- A fixed tube in the middle of a robot's slewing joint. It leads 13 cables upward and keeps the joint's grease away from them.
- Datum: z = 0 at the underside of the iron base that holds it; z points up.
- Base: 50 mm bore from z = 0 to 17; M5 threads, four on a 70 mm circle; a recess for a 50 × 2 O-ring at z = 0. Other screw heads begin 51 mm from the axis.
- Reducer: a 53 mm bore surrounds the tube from z = 17 to 105; from z = 47 upward it spins.
- Lip seal 50 × 65 × 8 at z = 137 to 145; it turns with the arm, ±165° at 150°/s.
- Plastic edge bushes with 44 mm shanks go into both mouths; their lips are 49 mm across.
- Load: cable pull only.
- 300 needed yearly.

Two neighbours settle the tube's wall: the seal wants 50 mm outside, the bushes 44 mm inside. That leaves 3 mm, and 1.5 mm of air to the spinning shaft.

C45 hollow bar gives a hard enough track for the lip without boring out a solid bar. The lip rubs at only 25 mm × 2.6 rad/s = 65 mm/s, so a turned surface serves, and blackening protects it.

The tube rises 151 mm above the base's underside, 6 mm past the seal, so that the track does not end under the lip. Its outer end has a 1 mm chamfer, over which the seal slides on.

At the bottom, an 84 mm flange, 5 mm thick, covers the O-ring recess and takes four M5 screws. Its edge stays 9 mm clear of the other screw heads.

The model, in CadQuery:

```python
"""Cable sleeve."""

import cadquery as cq

CLEAR = {3: 3.4, 4: 4.5, 5: 5.5, 6: 6.6, 8: 9, 10: 11, 12: 13.5}
PLAY = 0.04
WELL_UNDER = 35
SLEEVE_D, SLEEVE_BORE, SLEEVE_FLANGE, SLEEVE_PCD, SLEEVE_TOP = 50, 44, 84, 70, 188
SLEEVE_Z = WELL_UNDER + 2
SLEEVE_T = 5

flange = cq.Workplane("XY").circle(SLEEVE_FLANGE / 2).extrude(-SLEEVE_T)
tube = cq.Workplane("XY").circle((SLEEVE_D - PLAY) / 2).extrude(SLEEVE_TOP - SLEEVE_Z)
bore = (
    cq.Workplane("XY")
    .workplane(offset=-SLEEVE_T)
    .circle(SLEEVE_BORE / 2)
    .extrude(SLEEVE_T + SLEEVE_TOP - SLEEVE_Z)
)
screws = (
    cq.Workplane("XY")
    .polarArray(SLEEVE_PCD / 2, 0, 360, 4)
    .circle(CLEAR[5] / 2)
    .extrude(-SLEEVE_T)
)

sleeve = (
    flange.union(tube)
    .cut(bore)
    .faces("<Z or >Z")
    .edges()
    .chamfer(1)
    .cut(screws)
)

result = sleeve
```
